- Side wall of a small helicopter's tail gearbox, used on both the left and the right.
- Datum: the tail shaft; x forward, z up, in mm.
- Carries one shaft bearing, 8 mm outside and 3 wide, with a 9.2 x 0.6 flange on the gearbox's inner side.
- Bolts to the boom clamp with M2 screws at (24.75, ±7.7) and (34.75, ±7.7).
- Holds the tail wheel's damper on an M2 screw at (3.75, -10).
- Loads: about 10 N of belt pull and, on the left one only, 20 N from the damper.
- The shaft turns at 10,900 rpm, so the bearing must sit square and tight.
- Two a year; as light as is sensible.

A flat plate does all of this, so I cut it by laser from 2 mm 6061-T6. Two millimetres give the bearing a useful length of seat: behind its 0.6 mm flange 2.4 mm of bearing are left, and the plate surrounds 2.0 of them and grips 1.4 between its lead-ins.

A laser edge is not round enough for a press fit, so the seat is drilled and reamed afterwards to 7.99 mm. Both its mouths have the same 0.3 mm lead-in, which lets one part serve left or right, with the flange always inside.

The outline is 20.8 mm high at the clamp and narrows to 2.5 mm of metal above and behind the bearing. A small lug runs down to the damper's screw. One window between clamp and shaft takes out weight, which counts this far behind the mast. Tumbling and anodising come before the seat is drilled and reamed: a 10 µm coat grows about 5 µm out of the wall all round, so it would close a finished seat to 7.98 mm and double the 0.01 mm press.

The part in build123d (millimetres):

```python
"""Tail plate, drawn flat: x is forward, y is the brief's z, and the thickness runs along z. The tail shaft is at x = TAIL_X = -412.75, y = 0."""

import math
from collections import namedtuple
from build123d import *

X, Y, Z = Vector(1, 0, 0), Vector(0, 1, 0), Vector(0, 0, 1)
Bore = namedtuple("Bore", "at along d depth kind", defaults=["drill"])  # kind: drill, ream, tap, tap through, spot face, chamfer
PITCH = {1.6: 0.35, 2: 0.4, 3: 0.5}
CLEAR_M2 = 2.2
TAP_RUNOUT = 1.0
LEAD_IN = 0.3
BEARING_PRESS = 0.01
BEARINGS = {
    "Mast": (5, 11, 5, 0, 0, "BEARING 685", 1.9),
    "Take-off": (3, 8, 3, 0, 0, "ball bearing MR83ZZ 3 x 8 x 3", 0.7),
    "Tail": (3, 8, 3, 9.2, 0, "flanged ball bearing MF83ZZ 3 x 8 x 3", 0.8),
    "Grip": (3, 8, 4, 0, 0, "ball bearing 693ZZ 3 x 8 x 4", 0.8),
    "Tail grip": (3, 6, 2.5, 0, 0, "ball bearing MR63ZZ 3 x 6 x 2.5", 0.3),
    "Lever": (2, 5, 2.5, 6.2, 0.4, "flanged ball bearing MF52ZZ 2 x 5 x 2.5, extended inner ring", 0.25),
    "Swash": (17, 23, 4, 0, 0, "ball bearing 6703ZZ 17 x 23 x 4", 4.0),
    "Slider": (4, 7, 2.5, 8.2, 0, "flanged ball bearing MF74ZZ 4 x 7 x 2.5", 0.35),
    "Wheel": (4, 8, 3, 9.2, 0, "flanged ball bearing MF84ZZ 4 x 8 x 3", 0.6),
}
MESH_SLOT = 1
TAIL_MODULE, TAIL_TEETH, TAKE_OFF_TEETH = 0.5, 109, 22
TAKE_OFF_X = -TAIL_MODULE * (TAIL_TEETH + TAKE_OFF_TEETH) / 2
BELT_TEETH = 385
BELT_PITCH = 2.032
PULLEY_TEETH = 11
BELT_SPAN = round((BELT_TEETH - PULLEY_TEETH) * BELT_PITCH / 2)
TAIL_X = TAKE_OFF_X - BELT_SPAN
CASE_T = 2
CASE_H = 19.6
CASE_X = (-392, -374)
CASE_SCREWS = [(x, z) for x in (-388, -378) for z in (-7.7, 7.7)]
TAIL_SHOCK_TOP = (-409, -10)


def seat(origin, z_dir=Z, x_dir=None):
    z_dir = Vector(z_dir).normalized()
    x_dir = Vector(x_dir) if x_dir is not None else Y if abs(z_dir.X) > 0.9 else X
    return Location(Plane(Vector(origin), x_dir - z_dir * x_dir.dot(z_dir), z_dir))


def rod(a, b, d, mode=Mode.ADD):
    a, b = Vector(a), Vector(b)
    add(Solid.make_cylinder(d / 2, (b - a).length, Plane(seat(a, b - a))), mode=mode)


def bore(a, b, d):
    rod(a, b, d, Mode.SUBTRACT)


def rounded(points, closed=False):
    """Start, middle and end of the arc at each corner (x, y, z, radius)."""
    ends, n = [], len(points)
    for k, (*p, radius) in enumerate(points):
        p = Vector(*p)
        if not radius or not closed and k in (0, n - 1):
            ends.append((p, None, p))
            continue
        u, v = ((Vector(*points[j % n][:-1]) - p).normalized() for j in (k - 1, k + 1))
        half = math.radians(u.get_angle(v)) / 2
        reach = radius / math.tan(half)
        ends.append((p + u * reach, p + (u + v).normalized() * (radius / math.sin(half) - radius), p + v * reach))
    return ends


def path(points, closed=False):
    """Straight lines through the points, with an arc at each corner that has a radius."""
    ends, edges, n = rounded(points, closed), [], len(points)
    for k, (a, middle, b) in enumerate(ends):
        if middle is not None:
            edges.append(Edge.make_three_point_arc(a, middle, b))
        if closed or k < n - 1:
            edges.append(Edge.make_line(b, ends[(k + 1) % n][0]))
    return Wire(edges)


def outline(points, plane=Plane.XY):
    """A face from corners (u, v) or (u, v, radius)."""
    return plane * Face(path([(p[0], p[1], 0, p[2] if len(p) > 2 else 0) for p in points], closed=True))


def turned(profile, place=Location(), mode=Mode.ADD):
    """Revolves corners (radius, z) about the z of a place."""
    add(place * Solid.revolve(outline(profile, Plane.XZ), 360, Axis.Z), mode=mode)


def drill(bores):
    """A reamed hole has a lead-in."""
    for at, along, d, depth, kind in bores:
        at, along = Vector(at), Vector(along).normalized()
        bore(at - along * 0.01, at + along * depth, d)
        if kind == "tap":
            bore(at, at + along * (depth + TAP_RUNOUT), d - PITCH[d])
        if kind in ("ream", "chamfer"):
            turned([(0, 0), (d / 2 + LEAD_IN, 0), (d / 2 - 0.1, LEAD_IN + 0.1), (0, LEAD_IN + 0.1)], seat(at, along), Mode.SUBTRACT)


TAIL_PLATE_OUTLINE = [(CASE_X[1], -CASE_H / 2 - 0.6, 1), (CASE_X[1], CASE_H / 2 + 0.6, 1), (CASE_X[0], CASE_H / 2 + 0.6, 3), (-402, 6.5, 8), (TAIL_X - 6.5, 6.5, 6), (TAIL_X - 6.5, -5, 5),
                      (TAIL_SHOCK_TOP[0] - 2, -13.5, 2.5), (TAIL_SHOCK_TOP[0] + 3.5, -13, 2.5), (-404.5, -6.3, 1), (CASE_X[0] - 0.5, -6.3, 1), (CASE_X[0] + 0.5, -CASE_H / 2 - 0.6, 1)]
TAIL_SEAT = BEARINGS["Tail"][1] - BEARING_PRESS  # the flanges lie inside, where the pulley keeps them
TAIL_PLATE_BORES = [Bore((TAIL_X, 0, CASE_T), -Z, TAIL_SEAT, CASE_T, "ream"), Bore((TAIL_X, 0, 0), Z, TAIL_SEAT, CASE_T / 2, "chamfer")]
face = outline(TAIL_PLATE_OUTLINE)
thickness = CASE_T
windows = [[(-404, -3, 1.5), (-395, -3, 1.5), (-395, 4, 1.5), (-404, 2.5, 1.5)]]
holes = CASE_SCREWS + [TAIL_SHOCK_TOP]
d = CLEAR_M2
bores = TAIL_PLATE_BORES
slots = ()

with BuildPart() as part:
    with BuildSketch():
        add(face)
        for window in windows:
            add(outline(window), mode=Mode.SUBTRACT)
        if holes:
            with Locations(*holes):
                Circle(d / 2, mode=Mode.SUBTRACT)
        if slots:
            with Locations(*slots):
                SlotCenterToCenter(MESH_SLOT, d, mode=Mode.SUBTRACT)
    extrude(amount=thickness, dir=Z)
    drill(bores)

result = part.part
```
